- A folding two-blade drone propeller needs an upper bridge to hold both blade pivots; 16,000 a year.
- Datum: propeller axis, in the plane of the blade washers' upper faces; z away from the motor, mm.
- Pivots: 10 mm shoulder screws at x ±42, coming from below. Their shoulders end at z 4; M8 lock nuts follow, 13 across flats.
- Washers: 20 across, pressed on from below.
- Blade roots: 19 radius about each pivot, from z -1 to -13. They swing about 120° to fold.
- A flat clamp plate lies at z -14 and must not be touched, or the pivots' springs would stop loading the blades.
- Four M5 cap screws hold that plate at x ±11, y ±19. Their heads are 8.5 across and reach up to z -9; they go in from above, past the bridge.
- Each blade pulls outward with about 5.5 kN at 2,500 rpm; plate and bridge share this equally.
- Every gram spins, in rain and dust.

The bridge takes half the pull, 2.75 kN along its length, and must be light. Forged 7075-T6 suits that, and the quantity pays for a die.

It is a rounded bar 10 mm high with 16 mm end radii. Its middle is 28 mm wide, so the heads of the plate's screws pass it with 0.8 mm to spare. At each pivot a 20 mm well leaves a 4 mm seat, level with the end of the screw's shoulder, so the nut tightens on the shoulder and sits mostly sunk. The well leaves room for a socket wrench. The weakest section, across a pivot, keeps about 145 mm²: 2,750 / 145 = 19 MPa of plain tension. The pull enters at half the seat's height, 2 mm below the middle of this section, and so bends it too: with a section modulus of about 250 mm³, 2,750 x 2 / 250 = 22 MPa. The underside bears both, about 41 MPa, which is less than a tenth of the yield strength of 7075-T6.

A block 42 x 23 mm hangs between the blade roots and fills the open middle. It stands 2 mm clear of each root and ends at z -13.5, half a millimetre above the plate. It is hollow from below to save mass.

Walls lean 3° for forging and the top edge is rounded by 4.5 mm. The washer seats are faced and the pivot holes reamed in one set-up, so they stand square to each other.

The model, in CadQuery:

```python
"""Clamp yoke."""

import math
import cadquery as cq

FORGE_DRAFT = 3
SHOULDER_SCREW_D = 10  # shoulder diameter, h8
PIVOT_X = 42
YOKE_W, YOKE_END_R, YOKE_H, YOKE_EDGE, YOKE_SEAT, YOKE_WELL, YOKE_PAD, YOKE_PARTING = 28, 16, 10, 4.5, 4, 20, 22, 0.5  # the nuts are sunk in wells
YOKE_BLOCK = (42, 23, 13.5)  # between the blade roots; it stays clear of the plate, so the springs press on the blades alone
WAIST_R = 30  # between the straight sides and the round ends

length, width, drop = YOKE_BLOCK
pivots = [(-PIVOT_X, 0), (PIVOT_X, 0)]
down = cq.Plane(origin=(0, 0, YOKE_PARTING), xDir=(1, 0, 0), normal=(0, 0, -1))

hollow = (
    cq.Workplane("XY", origin=(0, 0, -drop))
    .slot2D(length - 8, width - 8)
    .extrude(drop, taper=5)
    .edges(">Z")
    .fillet(4)
)

# where the waist arcs touch the sides and the ends
side_y = YOKE_W / 2
reach = math.sqrt((YOKE_END_R + WAIST_R) ** 2 - (side_y + WAIST_R) ** 2)
side_x = PIVOT_X - reach
end_x = PIVOT_X - reach * YOKE_END_R / (YOKE_END_R + WAIST_R)
end_y = (side_y + WAIST_R) * YOKE_END_R / (YOKE_END_R + WAIST_R)
tip_x = PIVOT_X + YOKE_END_R

yoke = (
    cq.Workplane("XY", origin=(0, 0, YOKE_PARTING))
    .moveTo(-side_x, -side_y)
    .lineTo(side_x, -side_y)
    .tangentArcPoint((end_x, -end_y), relative=False)
    .threePointArc((tip_x, 0), (end_x, end_y))
    .tangentArcPoint((side_x, side_y), relative=False)
    .lineTo(-side_x, side_y)
    .tangentArcPoint((-end_x, end_y), relative=False)
    .threePointArc((-tip_x, 0), (-end_x, -end_y))
    .tangentArcPoint((-side_x, -side_y), relative=False)
    .close()
    .extrude(YOKE_H - YOKE_PARTING, taper=FORGE_DRAFT)
    .edges(">Z")
    .fillet(YOKE_EDGE)
)

block = cq.Workplane(down).slot2D(length, width).extrude(drop + YOKE_PARTING, taper=FORGE_DRAFT)
yoke = (
    yoke.union(block)
    .edges(cq.selectors.BoxSelector(
        (-length / 2 - 1, -width / 2 - 1, YOKE_PARTING - 0.1),
        (length / 2 + 1, width / 2 + 1, YOKE_PARTING + 0.1),
    ))
    .fillet(2)
    .cut(hollow)
    .edges("<Z")
    .fillet(1.5)
)

pads = cq.Workplane(down).pushPoints(pivots).circle((YOKE_PAD + 1) / 2).extrude(YOKE_PARTING, taper=45)
yoke = (
    yoke.union(pads)
    .faces(">Z")
    .workplane(origin=(0, 0, YOKE_H))
    .pushPoints(pivots)
    .cboreHole(SHOULDER_SCREW_D + 0.02, YOKE_WELL, YOKE_H - YOKE_SEAT)
)

result = yoke
```
